When a server is lifted into its drawn-out rails, this piece on the nose of each middle member guides the inner member's two flanges in, and it also stops the ball cage and holds it forward until the server's weight draws it away. Measured back from the member's front end, a rivet with a 5 mm shoulder, 1.45 mm long under the web, stands at 8 mm, and the stopped cage's front edge at 25 mm, with a notch 8.8 mm wide for 1.8 mm and then 11 mm wide to a depth of 8 mm. Heights from the chassis side are 6.1 mm to the web's underside, 5.35 to 5.85 mm for the cage's sheet and up to 6.9 mm for the flanges, which pass 11.6 to 13.3 mm off the centreline, with the inner member's lock leaf, 14 mm wide and up to 4.2 mm high, midway between them; everything must stay below 10 mm to pass the rack post, and 200,000 pieces are needed a year.

Guiding, stopping and clicking in one small piece suggest a moulding, and acetal slides well and bends without cracking. A bar 35 mm wide and 3.5 mm thick lies across the member's end. Two passages through it narrow from about 4.6 mm at the front to 3.4 mm at the back, so a flange offered a little off line finds its way.

A tongue 1.4 mm thick runs back under the web, held by the rivet's 1.45 mm shoulder. A 2 mm slit splits its last 19 mm into two prongs, each 3.3 mm wide. Their barbs measure 9.8 mm across, so each prong bends 0.5 mm to pass the 8.8 mm mouth. The slope is gentle where the cage comes on and 60 degrees where it leaves, so it clicks on easily and needs a firm pull to go. The prongs' ends meet the notch's floor and stop the cage.

The model, in CadQuery:

```python
"""Lead-in. y runs back, with the middle member's front end at y = -19; z runs up from the chassis side."""

import math
import cadquery as cq

HANDS = (1, -1)
T = 1
GROOVE_Z = 6.6
SHOULDER_RIVET = (7, 1.6, 5, 1.45, T)  # head and its height, shoulder and its height, grip
MIDDLE_Y = (-19, 720)
CAGE_FRONT = 6
NOTCH_LIP = 1.8
NOTCH_L = 8
GROOVE_UNDER = GROOVE_Z - T / 2
ARM_Z = GROOVE_UNDER - SHOULDER_RIVET[3] / 2
PIVOT_HOLE = SHOULDER_RIVET[2] + 0.2
STOP_Y = -11
LEAD_W, LEAD_L, LEAD_TOP, LEAD_FOOT, LEAD_ROUND, TONGUE_W, TONGUE_T = 35, 3.5, 9, 3.1, 2, 8.6, 1.4
LEAD_PARTING = ARM_Z + TONGUE_T / 2
PASSAGE = (10.9, 14.1, 7.3)  # for the inner member's flange: x0, x1, top
SLIT_W = 2
SLIT_Y = -5
DETENT = 0.6
DETENT_ANGLE = 60
DETENT_Y, TONGUE_END = CAGE_FRONT + NOTCH_LIP + 0.2, CAGE_FRONT + NOTCH_L
DRAFT = 1


def both_sides(half):
    return [(-c[0], *c[1:]) for c in half[::-1]] + half


TONGUE = both_sides([(TONGUE_W / 2, MIDDLE_Y[0] - LEAD_L + 1), (TONGUE_W / 2, DETENT_Y, 0.3),
                     (TONGUE_W / 2 + DETENT, DETENT_Y + DETENT / math.tan(math.radians(DETENT_ANGLE))),
                     (TONGUE_W / 2 - 0.4, TONGUE_END, 0.4), (SLIT_W / 2, TONGUE_END, 0.4), (SLIT_W / 2, SLIT_Y, 0.9)])


def radius(corner):
    return corner[2] if len(corner) > 2 else 0


def outline(corners):
    points = [c[:2] for c in corners]
    sketch = cq.Sketch().polygon(points + points[:1])
    for corner in filter(radius, corners):
        nearest = cq.selectors.NearestToPointSelector((*corner[:2], 0))
        sketch = sketch.reset().vertices(nearest).fillet(radius(corner))
    return sketch.reset()


def block(window, z0, z1, draft=0):
    """A window's rectangle, extruded from z0 to z1."""
    x0, y0, x1, y1 = window
    return (
        cq.Workplane("XY", origin=(0, 0, z0))
        .moveTo((x0 + x1) / 2, (y0 + y1) / 2)
        .rect(x1 - x0, y1 - y0)
        .extrude(z1 - z0, taper=draft)
    )


def lead_in_body():
    bar = (-LEAD_W / 2, MIDDLE_Y[0] - LEAD_L, LEAD_W / 2, MIDDLE_Y[0])
    tongue = (
        cq.Workplane("XY", origin=(0, 0, LEAD_PARTING))
        .placeSketch(outline(TONGUE))
        .extrude(-TONGUE_T, taper=DRAFT)
    )
    return (
        block(bar, LEAD_PARTING, LEAD_TOP, DRAFT)
        .union(block(bar, LEAD_PARTING, LEAD_FOOT, DRAFT))
        .edges("|Y and (<Z or >Z)")
        .fillet(LEAD_ROUND)
        .union(tongue)
    )


x0, x1, top = PASSAGE
y0, y1 = MIDDLE_Y[0] - LEAD_L - 1, MIDDLE_Y[0] + 1
lead = lead_in_body().cut(block((-x1, y0, x1, y1), LEAD_FOOT, LEAD_PARTING - TONGUE_T))
for s in HANDS:  # two funnels for the inner member's flanges
    funnel = (
        cq.Workplane("XY", origin=(0, 0, LEAD_FOOT))
        .polyline([(s * (x0 - 1), y0), (s * (x1 + 0.8), y0), (s * x1, y1 - 2), (s * x1, y1), (s * x0, y1)][::s])
        .close()
        .extrude(top - LEAD_FOOT, taper=DRAFT)
    )
    lead = lead.cut(funnel)
lead = lead.cut(cq.Workplane("XY", origin=(0, STOP_Y, ARM_Z)).cylinder(TONGUE_T, PIVOT_HOLE / 2))

result = lead
```
